This shaft turns a spin coater's wafer chuck at up to 6000 rpm with a peak torque of 7.1 N m, and leads vacuum up to it from its lower end, along with any resist or solvent that is sucked in. Measured down from the face that the chuck stands on, it carries 6004 bearings (20 mm bore) at 18 to 30 and 161 to 173 with a loose spacer between, a keyed pulley of 17 mm bore at 173 to 203, an M15x1 lock nut to 208 that clamps this stack, and a dry-running lip seal for a 10 mm shaft at 211 to 218, in a chamber that ends at 227. Above that face the chuck has an 18 mm bore 27 deep, a 4.1 mm drive slot 9.5 deep across its foot, a 14 x 2 O-ring and a central M6 screw, with a 2 mm hole through it for the vacuum; 40 spindles a year.

The seal runs dry, so its track must be hard, and the sucked-in solvent asks for stainless: 420 gives both. Only the tail is hardened. At 10 mm its surface moves at π × 0.010 × 100 = 3.1 m/s.

From a 26 mm shoulder the shaft steps down to 20, 17, 15 and 10, so the whole stack slides on from below and one nut clamps it. Between the journals it is relieved to 19.5, which lets the upper bearing pass freely. Each end has a 60 degree seat, and all fits are ground between these centres.

A 5 mm bore carries the vacuum. The keyway leaves 3 mm of wall beside it; even the 11 mm core there sees only 7100 / 250 = 28 MPa of shear.

The nose is 17.97 across, with a groove for the O-ring. Under it a 3.97 cross hole takes two pressed 4 mm drive pins, which plug its ends and leave the bore open.

CAD program (OpenSCAD, mm):

```openscad
// Spindle. The hardened tail ends on z = 0, in a lead-in for its seal. Vacuum passes through the bore, which has a seat for a centre in each end.

$fn = 96;
eps = 0.01;

CENTRE_ANGLE = 60;
LEAD_IN = [0.8, 3];
BEARING_D = 20;
BEARING_W = 12;
HOUSING_TOP = 285;
CAP_SPIGOT = 3;
SHOULDER_Z = HOUSING_TOP - CAP_SPIGOT;
UPPER_BEARING_Z = SHOULDER_Z - BEARING_W;
LOWER_BEARING_Z = 127;
SPACER_Z = LOWER_BEARING_Z + BEARING_W;
TAIL_Z = 78;
TAIL_D = 10;
NUT_THREAD = 15;
PULLEY_SEAT = 17;
SHOULDER_D = 26;
NOSE_D = 18;
SHAFT_BORE = 5;
TAIL_CENTRE_D = 7;  // mouths of the seats for the centres
NOSE_CENTRE_D = 9.6;
CHUCK_Z = 300;
NOSE_L = 26;
DRIVE_PIN_Z = 307;
NOSE_RING_Z = 316;
NOSE_THREAD = 6;
NOSE_THREAD_L = 14;
NOSE_PLAY = 0.03;
PULLEY_PLAY = 0.02;
DRIVE_PIN_HOLE = 3.97;
PULLEY_Z = 97;
KEY_Z = 111;
KEY_L = 18;
KEY_W = 5;
KEY_DEPTH = 3;
COLLAR_FLOOR = 89;
NUT_THREAD_Z = [COLLAR_FLOOR + 1, PULLEY_Z + 1];

// A hole that goes down from the origin.
module drill(d, depth) {
    translate([0, 0, -depth])
        cylinder(d = d, h = depth + eps);
}

// DIN 6885 A, on the +x side of a shaft.
module keyway(radius, width, depth, z) {
    translate([radius - depth, 0, z])
        rotate([90, 0, 90])
            linear_extrude(width)
                hull()
                    for (side = [-1, 1])
                        translate([0, side * (KEY_L - width) / 2])
                            circle(d = width);
}

// A cone that goes down from its mouth at the origin.
module centre_seat(mouth) {
    slope = tan(CENTRE_ANGLE / 2);
    depth = mouth / 2 / slope;
    translate([0, 0, -depth])
        cylinder(r1 = 0, r2 = mouth / 2 + eps * slope, h = depth + eps);
}

tail = TAIL_D / 2;
thread = NUT_THREAD / 2;
seat = (PULLEY_SEAT - PULLEY_PLAY) / 2;
journal = BEARING_D / 2;
nose = (NOSE_D - NOSE_PLAY) / 2;
top = CHUCK_Z + NOSE_L;
start = NUT_THREAD_Z[0];
end = NUT_THREAD_Z[1];

// Half sections [r, z] to revolve about z.
seal_track = [
    [0, TAIL_Z],
    [tail - LEAD_IN[0], TAIL_Z],
    [tail, TAIL_Z + LEAD_IN[1]],
    [tail, start]
];
nut_thread = [
    [thread - 0.7, start],
    [thread, start + 0.7],
    [thread, end],
    [thread - 0.8, end],
    [thread - 0.8, end + 2]
];
pulley_seat = [
    [seat - 0.4, end + 2],
    [seat, end + 3],
    [seat, LOWER_BEARING_Z + 0.5]
];
journals = [
    [journal - 0.5, LOWER_BEARING_Z + 0.5],
    [journal, LOWER_BEARING_Z + 1.5],
    [journal, SPACER_Z + 5],
    [journal - 0.25, SPACER_Z + 7],
    [journal - 0.25, UPPER_BEARING_Z - 7],
    [journal, UPPER_BEARING_Z - 5],
    [journal, SHOULDER_Z - 2],
    [journal - 0.3, SHOULDER_Z - 2],
    [journal - 0.3, SHOULDER_Z],
    [SHOULDER_D / 2, SHOULDER_Z]
];
chuck_seat = [
    [SHOULDER_D / 2, CHUCK_Z],
    [nose - 0.3, CHUCK_Z],
    [nose - 0.3, CHUCK_Z + 1.6],
    [nose, CHUCK_Z + 1.6],
    [nose, NOSE_RING_Z - 1.4],
    [7.4, NOSE_RING_Z - 1.4],
    [7.4, NOSE_RING_Z + 1.4],
    [nose, NOSE_RING_Z + 1.4],
    [nose, top - 2],
    [nose - 1, top],
    [0, top]
];

difference() {
    rotate_extrude()
        translate([0, -TAIL_Z])
            polygon(concat(seal_track, nut_thread, pulley_seat, journals, chuck_seat));

    translate([0, 0, -eps])
        cylinder(d = SHAFT_BORE, h = top - TAIL_Z + 2 * eps);

    rotate([180, 0, 0])
        centre_seat(TAIL_CENTRE_D);

    translate([0, 0, top - TAIL_Z]) {
        centre_seat(NOSE_CENTRE_D);
        drill(NOSE_THREAD, NOSE_THREAD_L);
    }

    // a pressed pin plugs each end, and leaves the bore open
    translate([NOSE_D / 2, 0, DRIVE_PIN_Z - TAIL_Z])
        rotate([0, 90, 0])
            drill(DRIVE_PIN_HOLE, NOSE_D);

    keyway(PULLEY_SEAT / 2, KEY_W, KEY_DEPTH, KEY_Z - TAIL_Z);
}
```
